Between a motor coil and the steel of its slot there must be insulation, and between that coil and its neighbour too, as they may belong to different phases of a 230 V winding. One piece serves one side of one coil, so 72,000 are used yearly. From the tooth's flank and the middle of the stack: the stack is 56 mm long, and the flank runs from radius 28.8 to 39.5 mm, where the yoke crosses it squarely. The coil is 3.2 mm deep at the inner end and 6 mm at the outer, so its free face slopes at 15 degrees. The next coil's face is 0.58 mm away (0.6 mm if measured square to the flank) and has its own insulation. Plastic caps 2 mm thick continue the tooth at both ends. The winding reaches about 115 °C, and the coil is wound with the piece already in place.

Thickness comes first. Two pieces meet in the 0.58 mm gap between coils, so 0.25 mm each leaves 0.08 mm for fitting. Aramid card of that thickness stands the heat and folds without cracking, where a moulded wall so thin and long would be hard to fill.

The blank is cut with a steel-rule die and creased three times. It has a 3.1 mm leg along the tooth's tip, then lies on the flank, turns up the yoke, and ends in a 10.9 mm flap. The flap stands open while the coil is wound and is then folded down over its sloping face, where it parts the phases. It reaches about 0.2 mm past the coil's inner edge. At 10.4 mm it would stop about 0.3 mm short, and the turns at that edge would face the next coil's with no card between them. At 11 mm its end would stand out of the slot, between the teeth's tips. The creases have an inside radius of 0.25 mm.

The length is 58.4 mm. That runs 1.2 mm past each end of the stack, beside the plastic caps, so no wire meets the steel's edge.

The part in FreeCAD (millimetres):

```python
"""Slot liner."""

import math
import FreeCAD as App
import Part
from FreeCAD import Vector

TEETH = 12
STACK_L = 56
TOOTH_W = 8
SLOT_IN = 28.8
SLOT_OUT = 39.5
CAP_FLOOR = 2
LINER_T, LINER_R, LINER_OVER, LINER_LEGS = 0.25, 0.25, 1.2, (3.1, 10.9)  # the legs: along the tooth's tip, and the flap, which passes the coil's inner edge
COIL_GAP = 0.6
COIL_WINDOW = (TOOTH_W + 2 * LINER_T, STACK_L + 2 * CAP_FLOOR)


def polar(radius, angle):
    return radius * math.cos(math.radians(angle)), radius * math.sin(math.radians(angle))


def lean(depth, angle):
    return depth * math.tan(math.radians(angle))


SEAM = 180 / TEETH


def coil_build(x):
    """How deep the turns lie at x along the tooth: they fill their half of each slot."""
    return lean(x, SEAM) - COIL_GAP / 2 - COIL_WINDOW[0] / 2


def liner_corners():
    """The middle of the liner's paper, from the tooth's tip along flank and yoke, and back over the coil."""
    half = LINER_T / 2
    near, far = SLOT_IN + half, SLOT_OUT - half
    fold = Vector(far, LINER_T + coil_build(far) + half / math.cos(math.radians(SEAM)), 0)
    return [Vector(near, half + LINER_LEGS[0], 0), Vector(near, half, 0), Vector(far, half, 0), fold, fold - Vector(*polar(LINER_LEGS[1], SEAM), 0)]


def liner_side(radius):
    """One side of the paper, as lines and arcs; radius is that side's bend radius."""
    corners = liner_corners()
    normals = [Vector(a.y - b.y, b.x - a.x, 0).normalize() for a, b in zip(corners, corners[1:])]
    middle = LINER_R + LINER_T / 2
    shift = middle - radius
    curves = []
    start = corners[0] + normals[0] * shift
    for corner, n0, n1 in zip(corners[1:], normals, normals[1:]):
        centre = corner + (n0 + n1) * (middle / (1 + n0.dot(n1)))
        bend_start = centre - n0 * radius
        bend_middle = centre - (n0 + n1).normalize() * radius
        bend_end = centre - n1 * radius
        curves += [Part.LineSegment(start, bend_start), Part.Arc(bend_start, bend_middle, bend_end)]
        start = bend_end
    curves.append(Part.LineSegment(start, corners[-1] + normals[-1] * shift))
    return curves


def make_slot_liner():
    """Wraps one side of a coil; its flap is folded down after winding and parts the phases. y = 0 lies on the flank, z = 0 is the middle of the stack."""
    inner = liner_side(LINER_R)
    outer = liner_side(LINER_R + LINER_T)
    flap_end = Part.LineSegment(inner[-1].EndPoint, outer[-1].EndPoint)
    tip_end = Part.LineSegment(outer[0].StartPoint, inner[0].StartPoint)
    outline = Part.Wire([c.toShape() for c in inner + [flap_end] + outer[::-1] + [tip_end]])
    reach = STACK_L / 2 + LINER_OVER
    profile = Part.Face(outline).translated(Vector(0, 0, -reach))
    return profile.extrude(Vector(0, 0, 2 * reach))


result = make_slot_liner()
Part.show(result)
```
